A small ladybug toy is shaken by a 0.45 N force that turns at 8,000 rpm in its nose, and needs a soft outside that carries it, drives it forwards over hard floors and cushions it against walls. This part covers a hard shell, whose back lies 0.7 mm below its bare head, spots and spine stripe, and closes round the top of a chassis 40.8 mm long and 11.1 mm wide; from the joint between the two, the floor is 9.7 mm down, the lowest hard part 7.7 mm and the centre of gravity 0.6 mm. The toy weighs 8.4 g, may be 55 mm long and 17 mm wide over everything, sells 500,000 a year to families and cat owners, and should look like a bug, feelers included.

One piece does all of it: skin, bumper, legs and feelers in TPE, moulded over the shell so that the spots key it and nothing has to be fitted by hand.

Twelve legs in two rows turn shaking into travel. Their tips lie 3.5 to 6 mm behind the roots, so each leg bends under load and pushes the body ahead. They taper from 1.7 to 1.3 mm and splay by 4 degrees, which puts the feet 13.6 mm apart under a centre of gravity 9.1 mm up. I choose 85 Shore A because legs this slender must still hold the lowest hard part, 2 mm up, off the floor; I estimate 0.4 mm of sink, to be tested.

Each row lies in one plane, so a side slide can form its outer half. The rim is 2 mm high and 0.6 mm proud, and covers the joint. The feelers thin to 0.65 mm, still thick enough to fill, and end in 0.85 mm balls.

CAD program (FreeCAD, mm):

```python
"""Jacket."""

import math
import FreeCAD as App
import Part
from FreeCAD import Vector

LENGTH, WIDTH, HEIGHT = 45, 15, 15
BELLY = 4  # above the floor
TOP = BELLY + HEIGHT
RIM_Z, RIM_H, RIM_PROUD, RIM_R = 9.7, 2, 0.6, 0.9  # shell and chassis meet at RIM_Z
SKIN = 0.7
TAIL = (-12, 6.7, 8.7)  # x, half width, height above RIM_Z
BACK = [(-11, 6.75, 8.9), (-5.5, WIDTH / 2 - RIM_PROUD, TOP - RIM_Z), (0, 6.9, 8.9), (4.5, 6.8, 8.2),
        (8.5, 6.65, 7.2), (11, 6.5, 6.5), (13, 6.45, 7.1)]
HEAD = (15.4, 6.5, 7.6)
DOME_ANGLES = (20, 36, 50, 63, 75)
COLLAR_X, COLLAR_R = 11.2, 8  # the jacket's edge behind the head
SPOTS = [(-11.1, 4, 3.8, 1.6), (-0.8, 4.7, 1.4, 0.9), (7.2, 4.1, 2.1, 1.3)]  # x, y and half axes, seen from above
CROWN_X, CROWN_D = -0.9, 4.8  # the spot on the spine
STRIPE_FROM, STRIPE_W = -19.5, 1.3
LEG_PITCH, LEG_Y, LEG_SPLAY = 4.5, 6.25, 4
LEG_SWEEPS = (3.5, 4, 5, 6, 6, 5)  # tips behind their roots, tail to nose; as moulded, before the toy's weight bends them
LEG_ROOT_D, LEG_END_D, FOOT_D = 1.7, 1.3, 1.35
LEG_BEND_R, LEG_SUNK = 17, 0.9
LEG_PLANE = App.Placement(Vector(0, -LEG_Y, RIM_Z - RIM_H / 2), App.Rotation(Vector(1, 0, 0), 90 - LEG_SPLAY))
ANTENNA = [(21.5, 0), (22.8, 0.4), (23.9, 1.8), (25.1, 3)]  # x, height above RIM_Z
ANTENNA_Y, ANTENNA_ROOT_D, ANTENNA_BALL_D = 2.5, 0.85, 0.85
ANTENNA_END_D = 0.65  # thick enough to fill
TUB_L = 40.8
TUB_W = 11.1
TUB_R = 1.5
TAIL_CORNER, NOSE_CORNER = (5, 2.8), (1.8, 1.8)


def rows(inset, last):
    """Sections of back and head, inset from the outside; both ends are domes, followed to the angle last."""
    def dome(x, half, high, angles):
        reach = math.copysign(LENGTH / 2 - RIM_PROUD - inset, x) - x
        return [(x + reach * math.sin(t), (half - inset) * math.cos(t), (high - inset) * math.cos(t))
                for t in map(math.radians, angles)]
    return [*dome(*TAIL, (last, *DOME_ANGLES[::-1])), *[(x, half - inset, high - inset) for x, half, high in BACK],
            *dome(*HEAD, (0, *DOME_ANGLES, last))]


def hull(inset):
    """Back and head as one smooth body; what lies above RIM_Z is used."""
    upright = App.Rotation(Vector(0, 1, 0), 90)
    sections = []
    for x, half, high in rows(inset, 85):
        section = Part.Wire(Part.Ellipse(Vector(), high, half).toShape())
        section.Placement = App.Placement(Vector(x, 0, RIM_Z), upright)
        sections.append(section)
    return Part.makeLoft(sections, True, False, False, 8)


def recess():
    """The room for the jacket's skin: spots, stripe and head stand through it."""
    up = Vector(0, 0, HEIGHT)
    zone = Part.makeBox(LENGTH, 2 * WIDTH, HEIGHT, Vector(COLLAR_X + COLLAR_R / 2 - LENGTH, -WIDTH, RIM_Z))
    zone = zone.cut(Part.makeCylinder(COLLAR_R, HEIGHT, Vector(COLLAR_X + COLLAR_R, 0, RIM_Z)))
    for x, y, along, across in SPOTS:
        for side in (y, -y):
            spot = Part.Ellipse(Vector(x, side, RIM_Z), along, across).toShape()
            zone = zone.cut(Part.Face(Part.Wire(spot)).extrude(up))
    r = STRIPE_W / 2
    stripe_end = Part.Arc(
        Vector(STRIPE_FROM, r, RIM_Z), Vector(STRIPE_FROM - r, 0, RIM_Z), Vector(STRIPE_FROM, -r, RIM_Z)
    ).toShape()
    stripe_sides = Part.makePolygon([
        Vector(STRIPE_FROM, -r, RIM_Z),
        Vector(LENGTH / 2, -r, RIM_Z),
        Vector(LENGTH / 2, r, RIM_Z),
        Vector(STRIPE_FROM, r, RIM_Z),
    ])
    stripe = Part.Face(Part.Wire([stripe_end, *stripe_sides.Edges])).extrude(up)
    return (
        zone
        .cut(Part.makeCylinder(CROWN_D / 2, HEIGHT, Vector(CROWN_X, 0, RIM_Z)))
        .cut(stripe)
        .cut(hull(SKIN))
    )


def tub():
    """The chassis seen from above, up to RIM_Z."""
    x, y = TUB_L / 2, TUB_W / 2
    half = [(-x, y - TAIL_CORNER[1]), (TAIL_CORNER[0] - x, y), (x - NOSE_CORNER[0], y), (x, y - NOSE_CORNER[1])]
    points = [Vector(u, -v, 0) for u, v in half] + [Vector(u, v, 0) for u, v in half[::-1]]
    body = Part.Face(Part.makePolygon(points + points[:1])).extrude(Vector(0, 0, RIM_Z))
    return body.makeFillet(TUB_R, [e for e in body.Edges if e.BoundBox.ZLength > RIM_Z / 2])


def limb(path, root_d, end_d, ball_d):
    """A round, tapered limb with a ball at its tip."""
    first, last = path.FirstParameter, path.LastParameter
    across = path.tangentAt(first).cross(path.valueAt(last) - path.valueAt(first))

    def section(t):
        at = path.getParameterByLength(t * path.Length)
        return App.Placement(path.valueAt(at), App.Rotation(across, Vector(), path.tangentAt(at), "ZXY"))

    circles = []
    for t in (k / 8 for k in range(9)):
        circle = Part.Wire(Part.makeCircle((root_d + t * (end_d - root_d)) / 2))
        circle.Placement = section(t)
        circles.append(circle)
    ball = Part.makeSphere(ball_d / 2)
    ball.Placement = section(1)
    return Part.makeLoft(circles, True, False, False, 8).fuse(ball)


def antenna_path():
    curve = Part.BSplineCurve()
    curve.interpolate([Vector(x, -ANTENNA_Y, RIM_Z + high) for x, high in ANTENNA])
    return curve.toShape()


def leg_path(x, sweep_back):
    drop = (LEG_PLANE.Base.z - FOOT_D / 2) / math.cos(math.radians(LEG_SPLAY))
    root, tip = Vector(x, LEG_SUNK, 0), Vector(x - sweep_back, -drop, 0)
    chord = tip - root
    sag = LEG_BEND_R - math.sqrt(LEG_BEND_R**2 - (chord.Length / 2) ** 2)
    knee = (root + tip) * 0.5 + Vector(-chord.y, chord.x, 0) * (sag / chord.Length)
    return Part.Arc(*[LEG_PLANE.multVec(p) for p in (root, knee, tip)]).toShape()


def trim():
    """Rim, legs and antennae."""
    limbs = [limb(antenna_path(), ANTENNA_ROOT_D, ANTENNA_END_D, ANTENNA_BALL_D)]
    for k, sweep_back in enumerate(LEG_SWEEPS):
        x = (k - (len(LEG_SWEEPS) - 1) / 2) * LEG_PITCH
        limbs.append(limb(leg_path(x, sweep_back), LEG_ROOT_D, LEG_END_D, FOOT_D))
    edge = [(x, half) for x, half, _ in rows(-RIM_PROUD, 90)]
    outline = Part.BSplineCurve()
    outline.interpolate(
        Points=[Vector(x, y, RIM_Z - RIM_H / 2) for x, y in edge + [(x, -half) for x, half in edge[-2:0:-1]]],
        PeriodicFlag=True,
    )
    body = Part.Face(Part.Wire(outline.toShape())).extrude(Vector(0, 0, RIM_H))
    body = body.makeFillet(RIM_R, [e for e in body.Edges if e.isClosed()])
    for part in limbs:
        body = body.fuse(part).fuse(part.mirror(Vector(), Vector(0, 1, 0)))
    return body.cut(tub())  # the soft rim hugs the top of the chassis


back = hull(0).common(Part.makeBox(2 * LENGTH, 2 * WIDTH, HEIGHT, Vector(-LENGTH, -WIDTH, RIM_Z)))
jacket = back.common(recess()).fuse(trim().cut(back)).removeSplitter()

result = jacket
Part.show(result)
```
